A pool robot runs on two rubber tracks, one a side, so 80,000 a year. Each goes round two wheels on fixed axles 205 mm apart and 90 mm above the pool floor. Nothing adjusts the tension.

Each wheel has 70 teeth at a pitch of 7.07 mm on a radius of 78.75. Their tips are at 77.45 and their roots at 72.8; the gaps are 3.9 mm wide at the tips and 1.8 at the roots. From the robot's middle plane, the teeth run from y 166 to 197.5. Inboard of them, from y 163.5, a flange of radius 77.3 closes the gaps. The hull's flank is at y 161. Outboard of y 198, covers fill the loop up to 77 mm from the axles.

A motor pulls with up to 23 N, and 41 N when stalled. The track must grip wet tile and plaster, in chlorine and sun, and a dealer must be able to change it by hand.

With fixed axles, the tension has to come from the rubber itself. The loop is moulded 8 mm shorter than its path of 905 mm. Its band is 40 × 3.5 mm, so the stretch gives about 8/897 × 10 MPa × 140 mm² = 12 N in each run. That keeps both runs tight up to about 24 N of pull, barely the rated 23 N and not a stall; ageing has to be tested. A dealer can still stretch it over the wheels.

EPDM of 80 Shore A stands chlorine and sun. The loop is pressed endless, parted on its middle plane, so it has no joint.

Inside are 128 teeth, at 7.0 mm as moulded and 7.07 mm once stretched. They are 3.45 mm wide at the band, and run from y 166.5 to 197.5, short of the flanges and the covers. Outside, every second tooth has a rib behind it. The 64 ribs are 9 mm high and taper to 1.8 mm at the tip, so they bend into rough plaster and leave the mould easily.

The part in build123d (millimetres):

```python
"""Track. EPDM of 80 Shore A, drawn as it is moulded: 8 shorter than its way round the wheels. Stretched over them, it takes their pitch and pulls 12 N in each run.
The origin is midway between the axles, 183 from the robot's middle plane; z points outboard, y up, and x forward on the right track, backward on the left."""

import math
from build123d import *

SUB = Mode.SUBTRACT
WHEELBASE, AXLE_Z = 205, 90
TRACK_Y, TRACK_W = 183, 40
BELT_IN, BELT_OUT, RIB_R = 77.5, 81, AXLE_Z
RIBS, RIM_TEETH = 64, 70
TOOTH_PITCH = 2 * WHEELBASE / (2 * RIBS - RIM_TEETH)
PITCH_R = RIM_TEETH * TOOTH_PITCH / (2 * math.pi)
RIM_ROOT, TRACK_SHORT = 72.8, 8
TRACK_RUN = WHEELBASE - TRACK_SHORT / 2
WHEEL_Y = 163.5
WHEEL_W = 34


def between(a, b):
    return Solid.make_loft([a, b], ruled=True)


def on_track(tooth):
    """A tooth's place on the track's pitch line, counted from under the rear axle: its origin is on the line of the axles, and its x points out."""
    length = TRACK_RUN + math.pi * PITCH_R
    half, s = divmod(tooth * length / RIBS + 1e-9, length)
    return Rot(0, 0, 180 * half) * Pos(min(s, TRACK_RUN) - TRACK_RUN / 2, 0) * Rot(0, 0, math.degrees(max(s - TRACK_RUN, 0) / PITCH_R) - 90)


half = TRACK_W / 2
rib = between(*(Wire.make_polygon([(r, -t, -w), (r, t, -w), (r, t, w), (r, -t, w)]) for r, t, w in ((BELT_OUT - 0.4, 2.7, half - 0.3), (RIB_R, 0.9, half - 2.4))))
with BuildPart() as p:
    with BuildSketch():
        SlotCenterToCenter(TRACK_RUN, 2 * BELT_OUT)
        SlotCenterToCenter(TRACK_RUN, 2 * BELT_IN, mode=SUB)
    extrude(amount=half, both=True)
    with BuildSketch(Plane.XY.offset(WHEEL_Y + 3 - TRACK_Y)):
        with Locations(*[on_track(k) for k in range(2 * RIBS)]):
            Polygon((RIM_ROOT + 1, -0.8), (BELT_IN + 0.3, -1.8), (BELT_IN + 0.3, 1.8), (RIM_ROOT + 1, 0.8), align=None)
    extrude(amount=WHEEL_W - 3)
    with Locations(*[on_track(2 * k) for k in range(RIBS)]):
        add(rib)

result = p.part
```
